A folding drone arm is kept spread, or folded, by a sprung pin that is pulled back by hand. Please design the pin; 80 a year.

Measure from the outer face of the hinge cheek, positive outward. The arm's face lies at -7.5 mm and has a 6 mm hole for each position. The pin runs in a barrel with a 6 mm bore from -6.2 to +15.8 mm, then a 3.2 mm hole to the barrel's end at +18.5 mm. A spring, 5.6 mm outside with 0.6 mm wire, sits in the bore and pushes against the barrel's floor. An 8 mm long pull knob with an M3 thread rests on the barrel's end.

The pull must be 5 mm and end at a positive stop that spares the spring. The arm's weight puts about 120 N across the pin; flight loads go elsewhere. It works in rain and frost, ungreased.

With 5 mm of travel and the arm's face at -7.5 mm, the tip is set at -11.5 mm. It then stands 4 mm deep when locked and 1 mm clear when drawn. A short cone, down to 4.5 mm, finds the hole when the arm is slightly off.

The body is 5.9 mm in the 6 mm bores. Under 120 N its shear is only 4 MPa, so fit, not strength, sets the diameter.

Behind the shoulder that seats the spring, a 4 mm sleeve runs inside the coils and ends at +10.8 mm. It meets the barrel's floor after exactly 5 mm, before the spring closes up. The 3 mm stem goes on through the floor and carries the knob's thread on its last 8 mm.

All diameters share one axis, so it is turned. Stainless 303 cuts freely and needs only passivating against rain.

The part in build123d (millimetres):

```python
"""Lock pin."""

from build123d import *

LOCK_TRAVEL = 5
BARREL_LENGTH = 18.5
BARREL_FLOOR = 15.8
PIN_D, PIN_TIP, PIN_CONE, PIN_SHOULDER, PIN_SLEEVE, PIN_STEM = 5.9, -11.5, (4.5, 1.5), 1.8, 4, 3
LOCK_KNOB_LENGTH = 8


def outline(points, radius=0):
    """A polygon with its corners rounded."""
    with BuildSketch() as shape:
        turn = sum(a[0] * b[1] - a[1] * b[0] for a, b in zip(points, points[1:] + points[:1]))
        Polygon(*(points if turn > 0 else points[::-1]), align=None)
        if radius:
            fillet(shape.vertices(), radius)
    return shape.sketch


def turned(profile):
    """A solid of revolution about z from (radius, z) points."""
    with BuildPart() as body:
        with BuildSketch(Plane.XZ):
            add(outline(profile))
        revolve(axis=Axis.Z)
    return body.part


def lock_pin_profile():
    """The sleeve meets the barrel's floor when the pin is drawn."""
    sleeve_end, end = BARREL_FLOOR - LOCK_TRAVEL, BARREL_LENGTH + LOCK_KNOB_LENGTH
    return [(PIN_CONE[0] / 2, PIN_TIP), (PIN_D / 2, PIN_TIP + PIN_CONE[1]), (PIN_D / 2, PIN_SHOULDER), (PIN_SLEEVE / 2, PIN_SHOULDER),
            (PIN_SLEEVE / 2, sleeve_end), (PIN_STEM / 2, sleeve_end), (PIN_STEM / 2, end - 0.4), (PIN_STEM / 2 - 0.4, end)]


profile = lock_pin_profile()

result = turned([(0, profile[0][1]), *profile, (0, profile[-1][1])])
```
